Please design the plate that holds the free end of a ball screw and stops the slide at its front end. Yearly need: 200, one per machine.

Measure from the screw's axis, and from the plate's rear face, where a rubber buffer seats. The screw ends in a 6000 bearing, 26 mm outside and 8 mm wide, lying 3 to 11 mm ahead of that face. The buffer has an M6 stud, 43 mm above the axis, and takes 150 N.

An upright bed stands 29.5 mm to the left. M6 screws come through it 75 mm below and 34 mm above the axis, and reach 13.8 mm past its face. The base's top is 90.7 mm below the axis; one M6 screw comes up through it 19 mm to the right, and reaches 13.65 mm above it. All three lie 6.35 mm ahead of the rear face.

Covers leave 40 mm to the right, 80 mm above and 27 mm ahead. It is dry inside, but warm.

The plate has to place a bearing accurately from two faces at right angles, so it is milled from 12.7 mm aluminium 6061-T6, with the bore and both seating edges true to each other.

Thickness comes from the edge threads: an M6 hole leaves 3.35 mm of metal on each side. It also takes the full 8 mm of the bearing. The buffer's 150 N, 29.5 mm from the bed, gives only about 1 MPa.

The bore is 26 H7 (26.000 to 26.021 mm), and the outer ring goes in without retaining compound, free to slide. A circlip holds the inner ring on the screw, so compound around the outer ring would lock the screw lengthwise. Over the 320 mm between the screw's bearings, the aluminium bed grows about 0.11 mm more than the steel screw when both warm by 30 K, and with a locked ring this would pull on the bearing once its play is used up. The bore runs straight through, and leaves the ring 3 mm to slide to the rear and 1.7 mm to the front. The buffer's thread goes right through. The three edge threads are blind, two toward the bed and one toward the base, so the plate is held on two sides without brackets.

The plate is 62.5 mm wide and 153.7 mm high, inside the covers. The 16 mm cable way that the rear end plate has low down is left out, since no cable passes here.

The model, in build123d:

```python
"""Front end plate, drawn where it stands in the machine: x runs right, y to the rear, z up.
The screw's axis is at x = 203, z = 105, and the plate's rear face at y = 29."""

from build123d import *

X, Y, Z = Vector(1, 0, 0), Vector(0, 1, 0), Vector(0, 0, 1)


def frame(origin, way=Z, across=None):
    """The place whose z points along way."""
    way = Vector(way).normalized()
    return Plane(origin, across or (Y if abs(way.X) > 0.9 else X), way).location


PLATE = 6.35
SLAB = 12.7
SLIDE = 0.01  # the middle of H7 at 26
PITCH = {3: 0.5, 4: 0.7, 5: 0.8, 6: 1, 8: 1.25, 10: 1.5}
FEED_TRAVEL = (-10, 210)
RAIL_SHOULDER = 1.5
BLOCK_H = 30
BLOCK_GRIP = 6.5
FOOT_H = 8
BASE_TOP = FOOT_H + PLATE
SPINE_X = (30.7, 81.5)
SPINE_SEAT = SPINE_X[1] - RAIL_SHOULDER  # the milled face under the rails and spacers
SPACER = 38.1
SADDLE_X = SPINE_SEAT + SPACER
BED_X = SADDLE_X + SLAB + BLOCK_H
FEED_X = 203
FEED_Z = 105
NUT_Y, NUT_BRACKET, FEED_BUFFER, FEED_BUFFER_Z = 64, 32, 25, 148
FRONT_PLATE_Y = NUT_Y + FEED_TRAVEL[0] - FEED_BUFFER - SLAB
REAR_PLATE_Y = NUT_Y + NUT_BRACKET + FEED_TRAVEL[1] + FEED_BUFFER
END_PLATE_X, END_PLATE_TOP = (BED_X + SLAB, 236), 178


class Screws:
    """Like screws that point one way. A seat is where a head bears; way is the side that the heads are on."""

    sets = []
    TITLES = {"ISO4762": "Cap screw", "ISO7380": "Button screw", "ISO10642": "Countersunk screw", "ISO4017": "Hex bolt", "ISO4026": "Set screw"}

    def __init__(self, standard, d, length, way, seats, place=Location()):
        self.standard, self.d, self.length = standard, d, length
        self.places = [place * frame(seat, way) for seat in seats]
        self.way = Plane(self.places[0]).z_dir
        self.piece = f"{self.TITLES[standard]} M{d}x{length}"
        before = sum(len(other.places) for other in self.sets if other.piece == self.piece)
        self.names = [f"{self.piece}-{before + k + 1}" for k in range(len(seats))]
        self.sets.append(self)


CAP, BUTTON, SUNK, HEX, GRUB = Screws.TITLES


def span(ends):
    return ends[1] - ends[0]


FRONT_PLATE_SCREWS, REAR_PLATE_SCREWS = [Screws(CAP, 6, 20, -X, [(BED_X + BLOCK_GRIP, y + SLAB / 2, z) for z in (30, 139)]) for y in (FRONT_PLATE_Y, REAR_PLATE_Y)]
FRONT_SOLE_SCREW, REAR_SOLE_SCREW = [Screws(SUNK, 6, 20, -Z, [(222, y + SLAB / 2, FOOT_H)]) for y in (FRONT_PLATE_Y, REAR_PLATE_Y)]
CUT = Mode.SUBTRACT
AXES = {"x": X, "y": Y, "z": Z}


def on(axis, level, points):
    """Points of a sketch on the plane axis = level: (y, z), (x, z) or (x, y), and a corner radius if there is one."""
    k = "xyz".index(axis)
    return [(*p[:k], level, *p[k:]) for p in points]


def sketch(points):
    """A flat face through the points, rounded at those that give a radius."""
    points = [tuple(p) for p in points]
    face = Face(Wire.make_polygon([p[:3] for p in points]))
    for p in points:
        if len(p) > 3:
            face = face.fillet_2d(p[3], [face.vertices().sort_by_distance(p[:3])[0]])
    return face


def pad(axis, ends, points, mode=Mode.ADD):
    """Extrudes a sketch along an axis, from one end to the other."""
    extrude(sketch(on(axis, ends[0], points)), amount=span(ends), dir=AXES[axis], mode=mode)


def rounds(d, ends, places=(Location(),), mode=Mode.ADD):
    """A cylinder along z at each place."""
    with Locations(*[(place if isinstance(place, Location) else Pos(*place)) * Pos(0, 0, sum(ends) / 2) for place in places]):
        Cylinder(d / 2, span(ends), mode=mode)


def holes(d, ends, places=(Location(),)):
    rounds(d, ends, places, CUT)


def turned(profile):
    """The solid of a half section about z. A point is (diameter, z), and a chamfer if there is one."""
    points, section = [Vector(p[0] / 2, 0, p[1]) for p in profile], []
    for k, p in enumerate(points):
        sides = (points[k - 1], points[(k + 1) % len(points)])
        section += [p + (q - p).normalized() * profile[k][2] for q in sides] if len(profile[k]) > 2 else [p]
    return Solid.revolve(sketch(section), 360, Axis.Z)


def seats(sets, place):
    return [(s, [place.inverse() * p for p in s.places]) for s in sets]


def blind_thread(d, depth, places):
    core, deep = round(d - PITCH[d], 1), depth + 2 * PITCH[d]
    hole = turned([(0, 1), (d, 1), (d, -depth), (core, -depth), (core, -deep), (0, -deep - 0.3 * core)])
    add([p * hole for p in places], mode=CUT)


def blind(*sets, place=Location()):
    """Blind threads, tapped two pitches past the screw's tip."""
    for s, places in seats(sets, place):
        blind_thread(s.d, s.length + 2 * PITCH[s.d], places)


def feed_end_plate(y, bore, *edge_screws):
    ys = (y, y + SLAB)
    pad("y", ys, [(END_PLATE_X[0], BASE_TOP), (END_PLATE_X[1], BASE_TOP), (END_PLATE_X[1], END_PLATE_TOP - 10, 8), (END_PLATE_X[0], END_PLATE_TOP - 10)])
    holes(bore, ys, [frame((FEED_X, 0, FEED_Z), Y)])
    holes(6, ys, [frame((FEED_X, 0, FEED_BUFFER_Z), Y)])  # M6
    blind(*edge_screws)


with BuildPart() as plate:  # 26 H7 bore for a 6000 bearing, whose outer ring slides in it without compound
    feed_end_plate(FRONT_PLATE_Y, 26 + SLIDE, FRONT_PLATE_SCREWS, FRONT_SOLE_SCREW)

result = plate.part
```
